Round ears on both sides of a delivery robot each hold a radio aerial, and a collar forms the base of the ear on the gently curved side shell. With the plane through three screw holes in the shell as datum, on a 76 mm circle at 120 degrees, a ring of 100 mm outside and 94 mm inside diameter starts 8 mm out, and a dome's three screw bosses end 15 mm out, in line with the holes; 2.9 mm screws come from inside the shell. The aerial is a puck 56 mm across whose lead leaves through a 10 mm hole in the middle, the collar may be up to 120 mm across, people may lean on the ear with 140 N, and 400 visible, wipeable collars are needed a year.

A rim, a floor, a spigot and three posts in one thin piece call for moulding, and every feature here draws along the ear's axis, so the mould needs no slides. The collar is ABS with walls of about 2 mm, painted afterwards.

It cannot sit flat on a curved shell. Three pads, 8 mm across, touch at the screws, and the rim stands 0.5 mm back from them, so the collar does not rock.

The posts rise from the pads to the dome's bosses at 15 mm, and each screw clamps shell, collar and dome in one line. Even one post alone would carry a straight push of 140 N at under 5 MPa. The posts stand outside the aerial, which lies on the 2 mm floor.

The outside slopes from 110 mm to 102 mm, where a 2 mm spigot centres the ring. Posts and holes have 0.6 degrees of draft.

The part in build123d (millimetres):

```python
"""Ear collar."""

import math
from functools import cache
from build123d import *

DRAFT = 0.6  # degrees, on mouldings
EAR_D = 110
EAR_RING_D = 100
EAR_STEPS = (8, 24, 40)
EAR_PCD = 76


def polar(radius, angle, centre=(0, 0)):
    return (centre[0] + radius * math.cos(math.radians(angle)), centre[1] + radius * math.sin(math.radians(angle)))


def outline(points, radius=0):
    """A polygon, with its corners rounded."""
    with BuildSketch() as sketch:
        with BuildLine():
            clockwise = sum(a[0] * b[1] - a[1] * b[0] for a, b in zip(points, [*points[1:], points[0]])) < 0
            Polyline(*(points[::-1] if clockwise else points), close=True)
        make_face()
        if radius:
            fillet(sketch.vertices(), radius)
    return sketch.sketch


def holes(diameter, points):
    """Discs of one diameter about points, for pads, posts and screw holes."""
    with BuildSketch() as sketch:
        with Locations(*points):
            Circle(diameter / 2)
    return sketch.sketch


def drafted(sketch, plane, amount, taper):
    with BuildPart() as prism:
        with BuildSketch(plane):
            add(sketch)
        extrude(amount=amount, taper=taper)
    return prism.part


def turned(profile):
    """A round part about z, from its half section (radius, z)."""
    with BuildPart() as part:
        with BuildSketch(Plane.XZ):
            add(outline(profile))
        revolve(axis=Axis.Z)
    return part.part


EAR_SCREWS = [polar(EAR_PCD / 2, a) for a in (0, 120, 240)]
EAR_RIM, EAR_FLOOR, EAR_POST, EAR_SPIGOT = 0.5, 2.5, 15, EAR_RING_D / 2 - 3.4


@cache
def make_ear_collar():
    top, r, s = EAR_STEPS[0], EAR_D / 2, EAR_SPIGOT
    with BuildPart() as collar:
        add(turned([(5, EAR_RIM), (s - 0.6, EAR_RIM), (s - 0.4, top - 2), (r - 5, top - 2), (r - 2.2, 2.5), (r - 2.1, EAR_RIM), (r, EAR_RIM), (r - 0.1, 3), (r - 4, top), (s, top), (s - 0.1, top + 2),
                    (s - 2.3, top + 2), (s - 2.6, EAR_FLOOR), (5, EAR_FLOOR)]))
        fillet(collar.edges().filter_by(GeomType.CIRCLE).sort_by(SortBy.RADIUS)[-2], 3)
        with BuildSketch():  # three pads seat it on the curved shell
            add(holes(8, EAR_SCREWS))
        extrude(amount=1)
        add(drafted(holes(7.2, EAR_SCREWS), Plane.XY.offset(EAR_POST), EAR_FLOOR - EAR_POST, -DRAFT))  # posts that meet the dome's bosses
        add(drafted(holes(3.6, EAR_SCREWS), Plane.XY.offset(EAR_POST), -EAR_POST, DRAFT), mode=Mode.SUBTRACT)
    return collar.part


result = make_ear_collar()
```
